A gas meter's probe slides through a seal, and line pressure tries to push it out. This part grips the probe when a nut is tightened and frees it when the nut is eased by one turn, so that it can slide and turn by hand. Sealing is done elsewhere.

Datum: the top face of the seal body.
- **Stem:** polished stainless tube, 18 mm outside, 2 mm wall. O-rings slide on the same surface, so it must not be scored.
- **Seal body:** stainless, with a cone 22.4 mm wide at the datum, narrowing downwards at 15° to the axis until it meets an 18.3 mm bore.
- **Nut:** M27 x 1.5, tightened to 30 N·m. Its flat floor, with a 19 mm hole, pushes down and must not reach the datum.

Push on the stem: 636 N at 25 bar, 954 N in the proof test. Gas up to 200 °C. 3,000 a year.

A slit cone turns the nut's push into a squeeze on the stem. I turn it from phosphor bronze and mill the slit. Bronze doesn't gall on stainless steel, so it spares the polish, and unlike a plastic ferrule it won't creep at 200 °C.

- **Grip:** the nut pushes with 30 / (0.2 x 0.027) = 5.6 kN. With friction of 0.15, the radial force is 5.6 / tan 23.5° = 12.8 kN and the grip 0.15 x 12.8 = 1.9 kN. That is three times the push at 25 bar and twice that of the proof test.
- **Release:** the 15° flank is steeper than the friction angle of 8.5°, so the collet lifts out of the cone with the stem once the nut is eased.
- **Slit:** one cut, 1.5 mm wide, lets the 18 mm bore close on the stem.
- **Height:** 7.4 mm, of which 2 mm stands above the seal body. The nut therefore bears on the collet, with travel left.

The part in build123d (millimetres):

```python
"""Collet. Wedges into the seal body, metal on metal, and so can't turn with the nut. At 30 N m it grips with 1.9 kN, against 640 N of gas."""

from math import radians, tan
from build123d import *

CONE_D = 22.4
CONE_ANGLE = 15
COLLET_D, TAKE_UP = 23, 2  # the nut can go this much further down
STEM_D = 18
SLIT = 1.5


def section(outside, inside=None):
    """Half section between two outlines that run the same way; a third number rounds that corner."""
    points = outside + (inside or [(0, outside[0][1]), (0, outside[-1][1])])[::-1]
    with BuildSketch(Plane.XZ) as sketch:
        with BuildLine():
            Polyline(*dict.fromkeys((p[0] / 2, p[1]) for p in points), close=True)
        make_face()
        for d, z, radius in (p for p in points if len(p) == 3):
            fillet(sketch.vertices().sort_by_distance((d / 2, z))[0], radius)
    return sketch.sketch


def cone_depth(d):
    return (CONE_D - d) / 2 / tan(radians(CONE_ANGLE))


COLLET_OUT = [(d, -cone_depth(d)) for d in (STEM_D + 1.5, COLLET_D)] + [(COLLET_D, TAKE_UP)]

with BuildPart() as collet:
    revolve(section(COLLET_OUT))
    Hole(STEM_D / 2)
    Box(CONE_D, SLIT, CONE_D, align=(Align.MIN, Align.CENTER, Align.CENTER), mode=Mode.SUBTRACT)

result = collet.part
```
